A bundle of cables and air tubes drops through a gland into a robot's arm. Just below, it must be held against pull and twist, so that no connector feels either.

Datum: gland axis at the underside of the panel that carries it; z up; mm.
- The panel has two M3 threads at (±27, 22).
- The gland's lock nut, 41 across flats and 5 high, is turned tight there. The gland ends at z -12.
- The bundle is gripped on the axis by a bought loop clip, 25 below the gland's end. The clip's flat foot lies in the plane y 11.8, is 12 wide, and takes an M5 screw at x 17.5, driven from the bundle's side.
- A motor stands at x 41; its plugs reach in to x 29, within 8 of the x axis.
- 200 a year, dry indoor air.

The clip's foot needs a flat wall at y 11.8, hung from a panel whose middle is taken up by a large nut. I make a frame with two legs and a crossbar from one piece of 2 mm DC01, laser cut and bent once.

The legs are 10 mm wide and stand 44 mm apart. Their inner corners lie 25.0 mm from the axis, while the nut's corners sweep 23.7 mm, so the nut can stop at any angle. The feet turn away from the bundle, where their screws can be reached.

The crossbar is 16 mm high, centred 37 mm below the panel, and gives the 12 mm clip a full seat. At 64 mm wide overall, the bracket stays 9 mm from the motor and passes beside its plugs. A hole for a pressed-in M5 nut lets the clip be closed with one tool.

CAD program (CadQuery, mm):

```python
"""Arm harness bracket."""

import cadquery as cq

CLEARANCE = {3: 3.4, 4: 4.5, 5: 5.5, 6: 6.6, 8: 9}
CLINCH_HOLE = {3: 4.2, 4: 5.4, 5: 6.4}


def grid(xs, ys):
    return [(x, y) for x in xs for y in ys]


def both(size):
    return -size, size


GLAND_THREAD = 15
CLIP_D = 19
CLIP_T = 0.8
CLIP_SCREW_X = 17.5
LINER_T = 1.5
CLIP_SEAT = CLIP_D / 2 + LINER_T + CLIP_T
CLIP_GAP = 25  # from the gland's inner end to the clip's middle
BRACKET_W, BRACKET_LEG, BRACKET_BAR, BRACKET_END, BRACKET_T, BRACKET_R = 64, 10, 16, 27, 2, 1.5
BRACKET_HOLES = grid(both((BRACKET_W - BRACKET_LEG) / 2), (22,))
USER_T = 3
ARM_DROP = GLAND_THREAD - USER_T + CLIP_GAP


def bracket_outline(drop, top):
    """Corners (x, z) of the bar for the clip, and of its two legs carried up to top."""
    outer, inner = BRACKET_W / 2, BRACKET_W / 2 - BRACKET_LEG
    right = [(inner, BRACKET_BAR / 2 - drop), (inner, top), (outer, top), (outer, -BRACKET_BAR / 2 - drop)]
    return right + [(-x, z) for x, z in right[::-1]]


drop = ARM_DROP

wall = CLIP_SEAT + BRACKET_T
bend = BRACKET_R + BRACKET_T
bottom = -drop - BRACKET_BAR

outline = (
    cq.Workplane("XZ")
    .polyline(bracket_outline(drop, 2 * BRACKET_R))
    .close()
    .extrude(2 * BRACKET_END, both=True)
    .edges("|Y")
    .fillet(BRACKET_R)
)

bracket = (
    cq.Workplane("YZ")
    .moveTo(BRACKET_END, 0)
    .lineTo(CLIP_SEAT + bend, 0)
    .tangentArcPoint((CLIP_SEAT, -bend), relative=False)
    .lineTo(CLIP_SEAT, bottom)
    .lineTo(wall, bottom)
    .lineTo(wall, -bend)
    .tangentArcPoint((wall + BRACKET_R, -BRACKET_T), relative=False)
    .lineTo(BRACKET_END, -BRACKET_T)
    .close()
    .extrude(BRACKET_W, both=True)
    .intersect(outline)
    .faces(">Y")
    .edges("|Z")
    .fillet(BRACKET_R)
)
bracket = (
    bracket.copyWorkplane(cq.Workplane("XY"))
    .pushPoints(BRACKET_HOLES)
    .hole(CLEARANCE[3])
    .copyWorkplane(cq.Workplane("XZ", origin=(0, CLIP_SEAT, 0)))
    .pushPoints([(CLIP_SCREW_X, -drop)])
    .hole(CLINCH_HOLE[5])
)

result = bracket
```
